This part is the whole replaceable tip of a lathe tool for finishing steel. Sizes are from the bore axis and the middle plane.

- Two pocket walls, square to the shim, touch flanks 6.35 mm from the axis (±0.04). The outline is a rhombus with 80° working corners and 0.8 mm nose radii.
- It lies on a flat shim; cutting corner to opposite seat is 4.76 ±0.13 mm.
- A clamping lever enters a 5.16 ±0.08 mm through bore.
- The pocket tilts it 6° downward both ways.
- Cuts are 0.4 to 2 mm deep at 0.1 to 0.4 mm a turn, and chips must break short.
- The worst load is 1,870 N on the edge at the end of the nose radius, mostly downward; the rake face reaches 1,000 °C.
- Four usable 80° corners; idle ones must clear the shim.
- Space for a code that the shim can't rub.
- 300,000 a year, at €2.40 or less each.

Heat rules out tool steel, and the edge load leaves ceramic almost no margin, so the body is tungsten carbide. At this volume and cost it is pressed and sintered with its chipbreakers formed in. Only the seats are ground.

Four corners mean the same chipbreaker on both faces. Each seat stands 2.44 mm from the middle plane and the corners 2.32 mm, so idle corners clear the shim by 0.12 mm.

The rake face falls at 18°, about 12° positive after the tilt. A 0.10 mm land and a 0.04 mm hone back up the edge. A pimple 0.36 mm behind the nose lifts thin chips; a ridge, toothed ribs and a 42° wall curl thicker ones. All are sloped and blended so that the punches withdraw.

The bore's chamfer ends in a 0.07 mm flat, which spares the punch a knife edge. Panels sunk 0.1 mm below the seat take the code.

The part in build123d (millimetres):

```python
"""Insert. The insert about its middle; with stock on the seats and no hone, it is the sintered blank."""

from math import cos, radians, sin, tan
from build123d import *

IC = 12.7
NOSE_ANGLE = 80
NOSE_R = 0.8
THICKNESS = 4.76  # from a cutting corner to the opposite seat
BORE = 5.16
SEAT_RISE = 0.12  # over the corners, so that the idle edges clear the shim
SEAT_Z = (THICKNESS + SEAT_RISE) / 2
NOSE_Z = SEAT_Z - SEAT_RISE
MOUTH_D, MOUTH_DEPTH = 5.5, 0.1  # a chamfer that ends in a flat
PANEL_AT, PANEL_L, PANEL_W, PANEL_R = 4.6, 2.1, 1.6, 0.05  # sizes of the floor
PANEL_DEPTH, PANEL_DRAFT = 0.1, 55
DRAFT = 45  # of the chip formers and the bore's mouth
LAND = 0.1  # as pressed; the hone leaves 0.06 of it flat
HONE_R = 0.04
RAKE = 18
EDGE_DIP = 0.2  # the edge falls away from each corner
VALLEY_IN = 0.48
SHELF_IN, SHELF_DEPTH = 0.6, 0.05
WALL_ANGLE = 42
SEAT_IN = (1.25, 1.35)  # at the 80 and at the 100 degree corner
SEAT_HOLLOW = 0.32
BLEND_R, POCKET_R = 0.12, 0.25  # along the shelf, and in the corner pockets
OVERRUN = 0.15  # of the cuts, past flank and seat; more than the grinding stock
RIDGE = ((0.9, 0.02), (1.9, 0.24), 0.35)  # on the diagonal
RIB = ((-0.32, 0.07), (0.2, 0.17), 0.4)  # insets from the seat's rim
TOOTH = ((0.3, -0.04), (1.0, 0.01), 0.25)
SPUR = ((0.24, -0.05), (0.9, -0.12), 0.25)
RIB_AT, SPUR_AT = 0.8, 1.5  # along the edge, from the end of the nose radius
PIMPLE_IN, PIMPLE_DEPTH, PIMPLE_R = 0.36, 0.035, 0.25
RIDGE_ROOT_R, PIMPLE_ROOT_R, ROOT_R = 0.2, 0.15, 0.1  # the last on ribs, teeth and spurs
FOOT_Z = NOSE_Z - 0.35  # where the formers end inside the body
HALF = radians(NOSE_ANGLE / 2)
NORMAL = Vector(sin(HALF), cos(HALF))  # of the flank between the two NOSES
NOSES = (Vector((IC / 2 - NOSE_R) / sin(HALF), 0), Vector(0, (IC / 2 - NOSE_R) / cos(HALF)))
EDGE_L = (NOSES[1] - NOSES[0]).length  # the straight part of a side
SHELF_L = EDGE_L - 2 * RIB_AT


def outline(inset=0):
    """The rhombus with its nose radii."""
    x, y = (IC / 2 - inset) / sin(HALF), (IC / 2 - inset) / cos(HALF)
    with BuildSketch() as rhombus:
        Polygon((x, 0), (0, y), (-x, 0), (0, -y), align=None)
        fillet(rhombus.vertices(), NOSE_R - inset)
    return rhombus.sketch


def quarter(low, high, inset=0):
    """The rhombus between the two NOSES, from one height to another."""
    with BuildPart() as prism:
        with BuildSketch(Plane.XY.offset(low)):
            add(outline(inset))
            Rectangle(IC, IC, align=Align.MIN, mode=Mode.INTERSECT)
        extrude(amount=high - low)
    return prism.part


def section_plane(nose, outward):
    """Upright through a nose's centre: x is the inset, y the height over the corner."""
    origin = nose + outward * NOSE_R + Vector(0, 0, NOSE_Z)
    return Plane(origin, x_dir=-outward, z_dir=Vector(0, 0, 1).cross(outward))


def across_edge(along, inset=0):
    """The section plane at a distance along the straight edge, from the 80 degree nose."""
    return section_plane(NOSES[0] - NORMAL * inset, NORMAL).offset(along)


def groove_section(along, shelf=False):
    """Land, rake face and breaker wall, with or without the shelf between them."""
    f = (along - RIB_AT) / SHELF_L
    edge = -EDGE_DIP * max(1 - (2 * f - 1) ** 4, 0) ** 2  # level at the corners and at mid-side
    rim = SEAT_IN[0] * (1 - f) + SEAT_IN[1] * f + SEAT_HOLLOW * 4 * f * (1 - f)
    rake, wall = tan(radians(RAKE)), tan(radians(WALL_ANGLE))
    step, top = edge - SHELF_DEPTH, SEAT_RISE + 2 * OVERRUN
    foot, head = (rim + (z - SEAT_RISE) / wall for z in (step, top))
    valley = VALLEY_IN if shelf else (LAND * rake + rim * wall - SEAT_RISE) / (rake + wall)
    floor = [(valley, edge - (valley - LAND) * rake)]
    if shelf:
        floor += [(SHELF_IN, step), (foot, step)]
    with BuildSketch(across_edge(along)) as section:
        Polygon((-OVERRUN, edge), (LAND, edge), *floor, (head, top), (-OVERRUN, top), align=None)
        fillet(section.vertices().sort_by(Axis.Y)[:len(floor)], BLEND_R if shelf else POCKET_R)
    return section.sketch


def chip_groove(sections=17):
    """Along one side with its shelf, and past the ribs as a pocket round each nose."""
    with BuildPart() as groove:
        loft([groove_section(RIB_AT + SHELF_L * i / (sections - 1), shelf=True) for i in range(sections)])
        for nose, end, turn in zip(NOSES, (0, EDGE_L), (-1, 1)):
            loft([groove_section(abs(end - along)) for along in (0, RIB_AT / 2, RIB_AT)])
            pocket = split(groove_section(end), Plane(nose, z_dir=NORMAL), mode=Mode.PRIVATE)
            revolve(pocket.faces(), Axis(nose, (0, 0, turn)), 90)
    return groove.part


def chip_former(plane, start, end, width):
    """A rib with a sloping, rounded crest, drafted sides and a round nose."""
    a, b = plane.from_local_coords(start), plane.from_local_coords(end)
    across = Plane(a, x_dir=plane.z_dir, z_dir=a - b)
    crown = width / 4 / tan(radians(DRAFT))
    with BuildPart() as former:
        with BuildSketch(across) as section:
            with BuildLine():
                crest = Bezier((-width / 2, -crown), (0, crown), (width / 2, -crown))
                Polyline(crest @ 0, crest @ 0 - crest % 0, crest @ 1 + crest % 1, crest @ 1)  # tangent sides
            make_face()
        extrude(amount=-(b - a).length)
        revolve(split(section.sketch, plane, mode=Mode.PRIVATE).faces(), Axis(a, across.y_dir), -180)
        add(quarter(FOOT_Z, THICKNESS, LAND), mode=Mode.INTERSECT)
    return former.part


def toothed_rib(along, rim):
    """A rib that runs down from the seat and ends in a tooth on the rake face."""
    with BuildPart() as rib:
        add(chip_former(across_edge(along, rim), *RIB))
        add(chip_former(across_edge(along), *TOOTH))
        fillet(rib.edges(Select.NEW), BLEND_R)
    return rib.part


stock = 0
honed = True

with BuildPart() as insert:
    add(quarter(0, SEAT_Z + OVERRUN))
    add(chip_groove(), mode=Mode.SUBTRACT)

    # At each nose a ridge, and beside it a toothed rib and a spur, all blended at the root
    for nose, rim, end in zip(NOSES, SEAT_IN, (0, EDGE_L)):
        for former, root in ((chip_former(section_plane(nose, nose.normalized()), *RIDGE), RIDGE_ROOT_R),
                             (toothed_rib(abs(end - RIB_AT), rim), ROOT_R),
                             (chip_former(across_edge(abs(end - SPUR_AT)), *SPUR), ROOT_R)):
            add(former)
            fillet(insert.edges(Select.NEW), root)

    # The hone runs along the whole cutting edge
    if honed:
        mid_side = across_edge(EDGE_L / 2).from_local_coords((0, -EDGE_DIP))
        fillet(insert.edges().sort_by_distance(mid_side)[0], HONE_R)

    # One quarter, flush with the seat, makes the whole face
    split(bisect_by=Plane.XY.offset(SEAT_Z + stock), keep=Keep.BOTTOM)
    mirror(about=Plane.XZ)
    mirror(about=Plane.YZ)

    # A pimple ahead of each ridge, blended into the rake face and the ridge's root
    for turn, nose in zip((0, 90), NOSES):
        with Locations((0, 0, NOSE_Z - PIMPLE_DEPTH - PIMPLE_R)):
            with PolarLocations(nose.length + NOSE_R - PIMPLE_IN, 2, turn):
                Sphere(PIMPLE_R, rotation=(0, 90, 0))
        fillet(insert.edges(Select.NEW), PIMPLE_ROOT_R)

    # Sunk panels for the chipbreaker's and the nose's code, and the bore with its mouth
    with BuildSketch(Plane.XY.offset(SEAT_Z - PANEL_DEPTH)):
        with PolarLocations(PANEL_AT, 2):
            RectangleRounded(PANEL_L, PANEL_W, PANEL_R)
    extrude(amount=PANEL_DEPTH + OVERRUN, taper=-PANEL_DRAFT, mode=Mode.SUBTRACT)
    with BuildSketch(Plane.XY.offset(SEAT_Z - MOUTH_DEPTH)):
        Circle(MOUTH_D / 2 - MOUTH_DEPTH)
    extrude(amount=MOUTH_DEPTH + OVERRUN, taper=-DRAFT, mode=Mode.SUBTRACT)
    Hole(BORE / 2)

    mirror(about=Plane.XY)  # the underside has the same chipbreaker

result = insert.part
```
